This plate closes the tub of a small robot and carries its motor board. It must come off without tools. 100 a year.

Datum: centre of the tub's top face (78.6 x 61.6 mm), x to the rear, z up.

- Tub: two hooks at x 0, 6 mm long, lips from y ±27.5 to ±28.2, undersides at z 3.7. Four 5 mm magnets at (±34.5, ±23.4) stand 2.6 mm high; the cover sits on the plate, 1 mm above them.
- Cells along y at x ±8.75 rise to z 1.8.
- Motors at x ±25, the cells' contact plates at y ±20.9 and a module mount at each end sit below z 0 in pockets and slots open at the tub's top. The plate shuts them in.
- Cover skirts, 28 mm wide, pass down outside y ±29.2.
- Board: 57 x 48 x 1.6 mm, centred at y 1.5, 3 mm holes at (-25, 22), (24, 12), (-25, -15.5), (4, -15.5). Pins stand 1.2 mm below it, and 1 mm leads run underneath. A 3 N push comes at (11.5, 20).
- Motor leads rise at x ±21 and ±29, y ±2, to plugs at y -9 and -2 beyond the board's ends; battery leads at x ±9, y -24.

The magnets' height and their 1 mm gap make the plate 3.6 mm thick. It is PETG, because it holds by springs, and filament-printed flat with its posts upward, so that the springs bend along the layers.

Behind each skirt notch a window frees a beam 1.2 mm thick and about 28 mm long. It springs 0.5 mm to pass under the hook, a strain of 12 x 1.2 x 0.5/28² = 0.9%. The same window lets the battery leads up and a fingernail in.

Holes over the four magnets locate the plate. Grooves 2.1 mm deep in its underside clear the cells and hold them down.

Four posts, 3 mm high, carry the board and leave 1.8 mm under its pins for the leads. Their pegs enter the board's holes. A fifth post, near the switch, takes the push on the button. At each end of the board a clip reaches 0.5 mm over the edge, on a 13 mm arm that bends in the plane of the plate.

The model, in build123d:

```python
"""Deck. It clips onto the tub, carries the boards, and shuts in motors, mounts and contacts.
The tub's top face, z = 0 in the brief, is at z = 26 here."""

import math
from build123d import *

SIDES = (-1, 1)
UP = (Align.CENTER, Align.CENTER, Align.MIN)
PLAY = 0.1  # a side, where a printed piece is pushed into another
LEAD_IN = 0.4
TUB_R = 6
TUB_Z, TUB_TOP = 9.6, 26
LARGEST_CELL_D, LARGEST_CELL_L = 17, 36.5  # with a protection board
CELL_FLOOR = TUB_Z + 1.2
BAY_W = LARGEST_CELL_D + 0.5
CELL_X = BAY_W / 2
CONTACT_Y = 20.9
CONTACT_T, CONTACT_R = 0.2, 0.6
CONTACT_LEG = 4.2
CONTACT_FOLD = 165
CONTACT_REACH = 2 * (CONTACT_R + CONTACT_T) + CONTACT_LEG * math.sin(math.radians(CONTACT_FOLD))
PLUS_Y = CONTACT_Y - CONTACT_REACH
MINUS_WALL = LARGEST_CELL_L - PLUS_Y + 0.9
DECK_L, DECK_W, DECK_T, DECK_EDGE = 78, 61.8, 3.6, 0.8
DECK_TOP = TUB_TOP + DECK_T
BEAM_Y, BEAM_T = 27.7, 1.2  # inner face; it springs under a hook of the tub
POST_D, PEG_D, POST_H = 5.6, 3, 3
CLIP_Y, CLIP_L, CLIP_ARM, CLIP_T, CLIP_CATCH, CLIP_HEAD = 6.5, 4, 13, 1.4, 0.6, 1.8  # hold the shield on its posts
POSTS = [(-25, 22), (24, 12), (-25, -15.5), (4, -15.5)]
BUTTON_POST = (20, 22.5)  # takes a push on the power button
DECK_WINDOW = ((19.5, 35.5), (-12, 4))  # for the motor leads
SKIRT_ROOT = 28
MAGNET_X, MAGNET_Y = 34.5, 23.4
ROD_MAGNET = (5, 10)
SHIELD_L = 57
SHIELD_T = 1.6
SHIELD_Z = DECK_TOP + POST_H
SHIELD_TOP = SHIELD_Z + SHIELD_T
CORNERS = [(i * MAGNET_X, j * MAGNET_Y) for i in SIDES for j in SIDES]


def level(z):
    return Plane.XY.offset(z)


beam_l, window_y = SKIRT_ROOT + 4 * PLAY, CONTACT_Y + 0.4
(x0, x1), (y0, y1) = DECK_WINDOW
with BuildPart() as deck:
    with BuildSketch(level(TUB_TOP)):
        RectangleRounded(DECK_L, DECK_W, TUB_R)
    extrude(amount=DECK_T)
    chamfer(deck.edges().group_by(Axis.Z)[0], 0.6)
    fillet(deck.edges().group_by(Axis.Z)[-1], DECK_EDGE)
    # a notch for each skirt, and behind it a free beam that a fingernail draws out from under the tub's hook
    with BuildSketch(level(TUB_TOP)):
        with GridLocations(0, BEAM_Y + BEAM_T + DECK_W, 1, 2):
            Rectangle(beam_l, DECK_W - BEAM_Y - BEAM_T)
        with GridLocations(0, window_y + BEAM_Y, 1, 2):
            RectangleRounded(beam_l + 1, BEAM_Y - window_y, 1)
        # windows for the motor leads
        with Locations(*((s * (x0 + x1) / 2, (y0 + y1) / 2) for s in SIDES)):
            RectangleRounded(x1 - x0, y1 - y0, 2)
        # the rod magnets are its dowels
        with Locations(*CORNERS):
            Circle(ROD_MAGNET[0] / 2 + 3 * PLAY)
    extrude(amount=DECK_T, mode=Mode.SUBTRACT)
    chamfer(deck.edges().filter_by(GeomType.CIRCLE).filter_by(lambda e: e.is_closed).group_by(Axis.Z)[0], LEAD_IN)
    # grooves that keep the cells in their bay
    with BuildSketch(Plane.XZ):
        with Locations(*((s * CELL_X, TUB_TOP) for s in SIDES)):
            Trapezoid(11.4, CELL_FLOOR + LARGEST_CELL_D + 0.3 - TUB_TOP, 45, align=(Align.CENTER, Align.MIN))
    extrude(amount=MINUS_WALL, both=True, mode=Mode.SUBTRACT)
    # posts with pegs for the shield
    with Locations(*((x, y, DECK_TOP) for x, y in POSTS)):
        Cylinder(POST_D / 2, POST_H, align=UP)
        Cylinder(PEG_D / 2 - PLAY, POST_H + SHIELD_T + 0.8, align=UP)
    chamfer(deck.edges().group_by(Axis.Z)[-1], LEAD_IN)
    with Locations((*BUTTON_POST, DECK_TOP)):
        Cylinder(POST_D / 2, POST_H, align=UP)
    # a clip at each end of the shield, on an arm that bends in the plane of the deck
    edge, catch = SHIELD_L / 2 + PLAY, SHIELD_TOP + 2 * PLAY
    with Locations(*((s * (edge + CLIP_T / 2), CLIP_Y, DECK_TOP) for s in SIDES)):
        Box(CLIP_T, CLIP_ARM + 3, POST_H, align=(Align.CENTER, Align.MIN, Align.MIN))
    with BuildSketch(level(TUB_TOP)):
        with Locations((edge + CLIP_T / 2, CLIP_Y)):
            with Locations((0, -1)):
                Rectangle(CLIP_T + 2, CLIP_ARM + 1, align=(Align.CENTER, Align.MIN))
            Rectangle(CLIP_T, CLIP_ARM, align=(Align.CENTER, Align.MIN), mode=Mode.SUBTRACT)
        mirror(about=Plane.YZ)
    extrude(amount=DECK_T, mode=Mode.SUBTRACT)
    with BuildSketch(Plane.XZ.offset(-CLIP_Y)):
        Polygon((edge, DECK_TOP), (edge + CLIP_T, DECK_TOP), (edge + CLIP_T, catch + CLIP_HEAD), (edge + 0.2, catch + CLIP_HEAD),
                (edge - CLIP_CATCH, catch + 0.4), (edge - CLIP_CATCH, catch), (edge, catch), align=None)
        mirror(about=Plane.YZ)
    extrude(amount=CLIP_L, dir=(0, 1, 0))

result = deck.part
```
